Design the gripping face of a robot hand's palm, on which held objects rest.

Datum: centre of the wrist face, x toward the thumb, y to the back, z toward the fingertips. The pad lies in a recess 0.4 mm deep in a painted aluminium shell, gently domed near y −21. The shell's skin and the recess's edge curve are issued as shared geometry. The recess spans about x −44 to 43 and z 21 to 112, and curves round the thumb's disc (centre x 11.5, z 35.5, radius 20.2).

Two M2 screw heads at x ±21.5, z 78 and eight 5 mm access holes lie beneath. A dealer needs the holes to change a finger, so the pad must peel off in one piece. Four fingertips press objects against it with 15 N each. Dry indoor use, 3,000 a year.

Silicone grips well, follows the domed shell and bends enough to be peeled away, so I press the pad in one piece, parted along its edge. It lies on adhesive film, with 0.05 mm allowed beneath it and 0.1 mm round its edge.

The base is 1.15 mm thick and stands 0.8 mm above the shell. It runs unbroken over the screw heads and the 5 mm holes.

Ribs rise another 0.4 mm. They are 0.75 mm wide at a pitch of 1.2 mm, and run across the palm in shallow arcs of 170 mm radius, so they resist an object that slides toward the wrist or the fingertips. They stop 2.4 mm inside the recess's edge, which leaves a plain border. Where the outline would cut a rib down to a sliver of under 2 mm², I leave it out.

CAD program (FreeCAD, mm):

```python
"""Palm pad."""

import math
import FreeCAD as App
import Part
from FreeCAD import Vector

BOND = 0.05                             # glue line under a pad
PALM_ROWS = [(-1, -29.4, 29.4, -21.7, 21.7, 2.1, 2.1), (3, -29.7, 29.6, -21.4, 21.5, 2.1, 2.1), (7.5, -32, 31.3, -20.8, 21.2, 2.2, 2.2), (11, -36.2, 33.7, -20.5, 21, 2.5, 2.4),
             (15, -41.2, 38.2, -20.5, 21, 3, 2.8), (21, -44.8, 43.2, -20.7, 21.3, 3.8, 3.3), (31, -48.1, 46.4, -21, 22, 4.8, 3.8), (46, -50.1, 48.1, -21, 22.7, 5.2, 4),
             (63, -50.7, 48.8, -21, 23.3, 5.4, 4.2), (83, -49.8, 48.1, -21, 23.3, 5.8, 4.4), (105, -47.9, 47, -21, 23.3, 7.5, 4.8), (127, -45.7, 45.4, -21, 23.3, 11, 5),
             (150, -43.6, 44, -21, 23.3, 11, 5)]
DRAFT = 1.5
RECESS = 0.4
PALM_PAD = [(11, 112.2), (-6, 111.4), (-22.5, 109.5), (-34.5, 106.5), (-40, 102.4), (-42.7, 96), (-43.9, 80), (-44.5, 62), (-44.1, 43.5), (-42.4, 31.3), (-38, 23.8), (-28.5, 20.9),
            (-18.7, 23.8), (-13.8, 31.3), (-12.6, 40.4), (-9, 49.5), (0, 57.7), (11.5, 60.3), (22.5, 58.1), (32, 53.5), (39, 53), (42.3, 59), (43, 74), (42.6, 90), (41.5, 100.4), (37.7, 106.9), (28.5, 110.6)]
PAD_BORDER, PAD_FLOOR, PAD_TOP, PALM_RIB, PALM_RIB_R, PALM_RIB_X = 2.4, 0.8, 1.2, (1.2, 0.75), 170, 11


def smooth(points):
    """A face inside one closed curve, drawn in (x, z)."""
    curve = Part.BSplineCurve()
    curve.interpolate(Points=[Vector(x, 0, z) for x, z in points], PeriodicFlag=True)
    return Part.Face(Part.Wire([curve.toShape()]))


def along_y(face, y0, y1):
    """Extrudes a face drawn in (x, z)."""
    return face.translated(Vector(0, y0, 0)).extrude(Vector(0, y1 - y0, 0))


def steps(first, last, pitch):
    return [first + k * pitch for k in range(int((last - first) / pitch + 1e-6) + 1)]


def spline(points, start, end):
    """A cubic curve through points at parameters 0, 1, 2..., with the given derivatives at its ends."""
    diagonal, right = [2.0], [points[0] * 3 + start]
    for p in points[1:-1]:
        right.append(p * 6 - right[-1] * (1 / diagonal[-1]))
        diagonal.append(4 - 1 / diagonal[-1])
    right.append(points[-1] * 3 - end - right[-1] * (1 / diagonal[-1]))
    diagonal.append(2 - 1 / diagonal[-1])
    inner = [right[-1] * (1 / diagonal[-1])]
    for r, d in zip(right[-2::-1], diagonal[-2::-1]):
        inner.append((r - inner[-1]) * (1 / d))
    inner.reverse()
    poles = [points[0], points[0] + start * (1 / 3), *inner[1:-1], points[-1] - end * (1 / 3), points[-1]]
    curve = Part.BSplineCurve()
    curve.buildFromPolesMultsKnots(poles, [4] + [1] * (len(points) - 2) + [4], [float(k) for k in range(len(points))], False, 3)
    return curve.toShape()


def section(z, x0, x1, y0, y1, mid, front, back, draft, count):
    """The outline at height z: x0 to x1 wide at y = mid, y0 to y1 deep. front, back: 2 is an ellipse, 6 nearly square."""
    x, half, edges = (x0 + x1) / 2, (x1 - x0) / 2, []
    for deep, power in ((y0 - mid, front), (y1 - mid, back)):
        lean = math.tan(math.radians(draft)) * abs(deep)
        turns = [k * math.pi / 600 for k in range(601)]
        rise = [math.sin(t) ** (2 / power) if 0 < k < 600 else 0 for k, t in enumerate(turns)]
        fine = [Vector(x + (half - lean * r) * math.copysign(abs(math.cos(t)) ** (2 / power), math.cos(t)), mid + deep * r, z) for t, r in zip(turns, rise)]
        run = [0]
        for a, b in zip(fine, fine[1:]):
            run.append(run[-1] + (b - a).Length)
        points, i = [fine[0]], 0
        for k in range(1, count):
            s = run[-1] * k / count
            while run[i + 1] <= s:
                i += 1
            points.append(fine[i] + (fine[i + 1] - fine[i]) * ((s - run[i]) / (run[i + 1] - run[i])))
        points.append(fine[-1])
        ways = [Vector(-lean, way * deep, 0) * (run[-1] / count / math.hypot(lean, deep)) for way in (1, -1)]
        edges.append(spline(points, *ways))
    return Part.Wire(edges)


def even(rows, count):
    """Rows at even steps, on curves that pass through the given ones and never overshoot them."""
    gaps = [math.hypot(b[0] - a[0], max(abs(v - u) for u, v in zip(a[1:5], b[1:5]))) for a, b in zip(rows, rows[1:])]
    rates = [[(v - u) / h for u, v in zip(a, b)] for a, b, h in zip(rows, rows[1:], gaps)]
    slopes = [rates[0], *([2 * p * q / (p + q) if p * q > 0 else 0 for p, q in zip(a, b)] for a, b in zip(rates, rates[1:])), rates[-1]]
    out = []
    for i in range(count):
        s, k = i * sum(gaps) / (count - 1), 0
        while k < len(gaps) - 1 and s > gaps[k]:
            s, k = s - gaps[k], k + 1
        t, h = s / gaps[k], gaps[k]
        out.append([(1 + 2 * t) * (1 - t) ** 2 * a + t * (1 - t) ** 2 * h * p + t * t * (3 - 2 * t) * b + t * t * (t - 1) * h * q
                    for a, b, p, q in zip(rows[k], rows[k + 1], slopes[k], slopes[k + 1])])
    return out


def palm_skin(proud=0.0):
    """The palm's outer body, or the body so far outside it (inside, if negative)."""
    rows = [(z, x0, x1, y0, y1, 0, front, back) for z, x0, x1, y0, y1, front, back in PALM_ROWS]
    rows = even(rows, 36)
    grown = []
    for k, row in enumerate(rows):
        a, b = rows[max(k - 1, 0)], rows[min(k + 1, len(rows) - 1)]
        grown.append([row[0], *(row[i] + (-1) ** i * proud * math.hypot(1, (b[i] - a[i]) / (b[0] - a[0])) for i in range(1, 5)), *row[5:]])
    return Part.makeLoft([section(*row, DRAFT, 26) for row in grown], True, False, False, 8)


def inset(points, distance):
    """Points of a closed curve, moved inward; they are listed anticlockwise."""
    out = []
    for a, p, b in zip(points[-1:] + points[:-1], points, points[1:] + points[:1]):
        u, v = b[0] - a[0], b[1] - a[1]
        out.append((p[0] - distance * v / math.hypot(u, v), p[1] + distance * u / math.hypot(u, v)))
    return out


pitch, width = PALM_RIB
border = smooth(inset(PALM_PAD, PAD_BORDER))
ribs = []
for z in steps(29.4, 108.6, pitch):
    low, high = [[Vector(PALM_RIB_X + u, 0, z + rise - PALM_RIB_R + math.sqrt(PALM_RIB_R ** 2 - u * u)) for u in us]
                 for rise, us in ((0, (-70, 0, 70)), (width, (70, 0, -70)))]
    arc = Part.Face(Part.Wire([Part.Arc(*low).toShape(), Part.makeLine(low[-1], high[0]),
                               Part.Arc(*high).toShape(), Part.makeLine(high[-1], low[0])]))
    ribs += [along_y(rib, -25, -5) for rib in arc.common(border).Faces if rib.Area > 2]

ribs = Part.makeCompound(ribs).common(palm_skin(PAD_TOP))
pad = along_y(smooth(inset(PALM_PAD, 2 * BOND)), -25, -5).common(palm_skin(PAD_FLOOR))

result = pad.fuse(ribs).cut(palm_skin(BOND - RECESS)).removeSplitter()
Part.show(result)
```
